- The middle piece of a robot's two-axis wrist: it tilts on one axis and holds the actuator of the other.
- Datum: the point where both axes cross. The tilt axis is y, the second axis is x.
- Actuator held: 44 across, from x = -24 (rear) to 22. The rear has a 22 spigot, four M3 on a 35 circle and a 3 mm dowel on the same circle, at +z.
- Tilt bearings, both 8 bore: a needle bearing centred 33.5 from the middle on one side, a ball bearing from 29 to 34 on the other.
- A rod on the needle bearing's side, centred 31 from the middle, drives the tilt by an M5 shoulder screw at x = 27.
- In the left arm the needle bearing is at -y, in the right arm at +y.
- Load: 14 N m of tilt; 1,516 N in the rod at 70°.
- Room: y = ±29 beside the actuator. From x = 22 to 27 the hand's bracket, 32 wide, hangs toward -z and swings up to 30° about x between the yoke's arms.
- 60 a year.

There are 7 mm between the actuator and the neighbours on each side, and the yoke's arms must carry a pivot there. They are 6.3 mm thick, with 0.5 mm to the actuator and 0.2 to the neighbours.

The pivots are 8 mm dowels pressed into these arms. Their chamfer leaves 5.4 mm of grip. The needle bearing's centre lies 7.4 mm outside the middle of that, so 1,516 N tilts the pin with 11.2 N m, and the pressure at the hole's edge reaches about 320 MPa. That is above the yield of 6061, about 275, so I mill the yoke from 7075-T6, which yields at about 500, then anodise it.

Each arm is 16 mm high round the pivot, which gives about 60 MPa at 14 N m. At 70° the rod also loads the arm lengthwise with 1,425 N, 5.4 mm outside its middle. That adds about 170 MPa beside the pivot hole; the sum of 230 is under half the yield of 7075-T6. Out at the rod's screw the arm is 11 mm high, and the hand's bracket swings past it with 0.7 mm to spare. A 5 mm plate behind the actuator joins them and takes its flange.

Both arms have the pivot hole and the M5 thread. Turned round, the same yoke fits the other arm.

CAD program (FreeCAD, mm):

```python
"""Wrist yoke."""

import math
import FreeCAD as App
import Part
from FreeCAD import Vector

SIDES = {1: "left", -1: "right"}
CLEAR = {2: 2.4, 2.5: 2.9, 3: 3.4, 4: 4.5, 5: 5.5, 6: 6.6, 8: 9}
GRIP = 0.02
EASE = 0.02  # play of a dowel in the piece that comes off


def polar(radius, angle):
    return radius * math.cos(math.radians(angle)), radius * math.sin(math.radians(angle))


def circle_of(diameter, count, start=0):
    return [polar(diameter / 2, start + 360 * k / count) for k in range(count)]


def block(x, y, z):
    return Part.makeBox(abs(x[1] - x[0]), abs(y[1] - y[0]), abs(z[1] - z[0]), Vector(min(x), min(y), min(z)))


def pegs(points, d, depth, way):
    """Cylinders that run from points along a direction."""
    return [Part.makeCylinder(d / 2, depth, p, way) for p in points]


SERVO_D = 44
SERVO_L = 46
# one dowel on the bolt circle clocks it and shares its torque
SERVO_REAR = {"circle": 35, "count": 4, "pilot": 22, "pin": 3}


def bolt_circle(flange):
    """A flange's holes; four of them lie at 45° to its axes, clear of the dowel."""
    return circle_of(flange["circle"], flange["count"], 45 if flange["count"] == 4 else 0)


WRIST_HALF = 29
CRANK_R = 27
YOKE_FACE = 22  # the deviation actuator's output face, from the wrist's middle
NEEDLE_BEARING_BORE = 8  # shaft diameter, inside the needles


def rear_plate(x, thickness, outer):
    """A disc with straight flanks that run tangentially out to both arms."""
    r = SERVO_D / 2
    angle = math.atan2(8, outer) + math.acos(r / math.hypot(outer, 8))
    ty, tz = polar(r, math.degrees(angle))
    right = Part.makePolygon([Vector(x, ty, -tz), Vector(x, outer, -8), Vector(x, outer, 8), Vector(x, ty, tz)])
    top = Part.Arc(Vector(x, ty, tz), Vector(x, 0, r), Vector(x, -ty, tz)).toShape()
    left = Part.makePolygon([Vector(x, -ty, tz), Vector(x, -outer, 8), Vector(x, -outer, -8), Vector(x, -ty, -tz)])
    bottom = Part.Arc(Vector(x, -ty, -tz), Vector(x, 0, -r), Vector(x, ty, -tz)).toShape()
    wire = Part.Wire(right.Edges + [top] + left.Edges + [bottom])
    return Part.Face(wire).extrude(Vector(thickness, 0, 0))


def make_wrist_yoke():
    """Origin where the wrist's axes cross; the actuator's rear face lies toward -x."""
    back, inner, outer = YOKE_FACE - SERVO_L, SERVO_D / 2 + 0.5, WRIST_HALF - 0.2
    plate = rear_plate(back - 5, 5, outer)
    arms, holes = [], []
    for side in SIDES:
        arms.append(block((back, YOKE_FACE - 1), (side * inner, side * outer), (-8, 8)))
        arms.append(block((back, CRANK_R + 5.5), (side * inner, side * outer), (-5.5, 5.5)))
        inward = Vector(0, -side, 0)
        holes += pegs([Vector(0, side * outer, 0)], NEEDLE_BEARING_BORE - GRIP, outer - inner, inward)
        holes += pegs([Vector(CRANK_R, side * outer, 0)], 5, outer - inner, inward)
    rearward = Vector(-1, 0, 0)
    holes += pegs([Vector(back, 0, 0)], SERVO_REAR["pilot"], 5, rearward)
    holes += pegs([Vector(back, y, z) for y, z in bolt_circle(SERVO_REAR)], CLEAR[3], 5, rearward)
    holes += pegs([Vector(back, 0, SERVO_REAR["circle"] / 2)], SERVO_REAR["pin"] + EASE, 5, rearward)
    yoke = plate.multiFuse(arms).removeSplitter()
    return yoke.cut(holes).removeSplitter()


result = make_wrist_yoke()
Part.show(result)
```
